On each side of a mechanical bird's stand, a turning crank has to rock a leg lever. This part joins the two.

Requirements:
- Pin centres 26.43 mm apart.
- Both pins are greased brass journals, 3.95 diameter and 2.3 long, between a 5.5 mm flange and a 6 mm washer. Leave 0.3 mm of end play.
- The crank turns fully at 20 rpm; the lever end swings about 37°.
- Load: a stalled drive gives 300 N mm at a crank of 8 mm throw, so allow 38 N, push or pull, on one side alone.
- It is seen from the side and should read as part of a living leg, not as a straight bar.
- Dry indoor use, handled by owners. 2,000 a year, the same piece left and right.

A journal of 2.3 mm less 0.3 mm of play makes the link 2 mm thick, which suits sheet. I laser-cut it from stainless 304 and ream both eyes to 4.0 mm, as a cut edge is too rough to run on. The steel is passivated and needs no coating that could wear off in the bores.

For the look, the bar follows an arc that stands 3.2 mm off the line between the pins. That bow turns push and pull into bending, so I check it. With a bar 4.2 mm wide, 38 x 3.2 = 122 N mm over 5.9 mm³ gives 21 MPa, and the direct load adds 5 MPa. That is about an eighth of the steel's yield, which leaves room for the higher force when a jam comes near the crank's dead centre.

The eyes are 7 mm across. They leave 1.5 mm of metal round each bore and cover the 6 mm washers. Being flat, the piece turns over to serve the other side.

The part in build123d (millimetres):

```python
"""Coupler."""

import math
from functools import cache
from build123d import *

PIVOT_D = 4.0
CRANK = (11, 85.5)
CRANK_THROW = 8
CRANK_ANGLE = -15
LINK_T, LINK_W, EYE_D = 2, 4.2, 7
SPUR = (-5.5, 94)
COUPLER_BOW = 3.2


def polar(length, angle, start=(0, 0)):
    return start[0] + length * math.cos(math.radians(angle)), start[1] + length * math.sin(math.radians(angle))


def bearing_of(a, b):
    return math.degrees(math.atan2(b[1] - a[1], b[0] - a[0]))


CRANK_PIN = polar(CRANK_THROW, CRANK_ANGLE, CRANK)


def plate(face, thick, holes=(), windows=()):
    """A flat piece; holes are (diameter, places)."""
    with BuildPart() as part:
        with BuildSketch():
            add(face)
            for window in windows:
                add(window, mode=Mode.SUBTRACT)
            for d, places in holes:
                with Locations(*places):
                    Circle(d / 2, mode=Mode.SUBTRACT)
        extrude(amount=thick)
    return part.part


def bowed(a, b, bow, width):
    """A bar from a to b whose middle stands bow to the left."""
    middle = polar(bow, bearing_of(a, b) + 90, ((a[0] + b[0]) / 2, (a[1] + b[1]) / 2))
    with BuildSketch() as bar:
        SlotArc(Edge.make_three_point_arc(a, middle, b), width)
    return bar.sketch


def link_face(eyes, bows):
    with BuildSketch() as link:
        for a, b, bow in zip(eyes, eyes[1:], bows):
            add(bowed(a, b, bow, LINK_W))
        with Locations(*eyes):
            Circle(EYE_D / 2)
    return link.sketch


@cache
def make_coupler():
    eyes = [(0, 0), (math.dist(CRANK_PIN, SPUR), 0)]
    return plate(link_face(eyes, [COUPLER_BOW]), LINK_T, [(PIVOT_D, eyes)])


result = make_coupler()
```
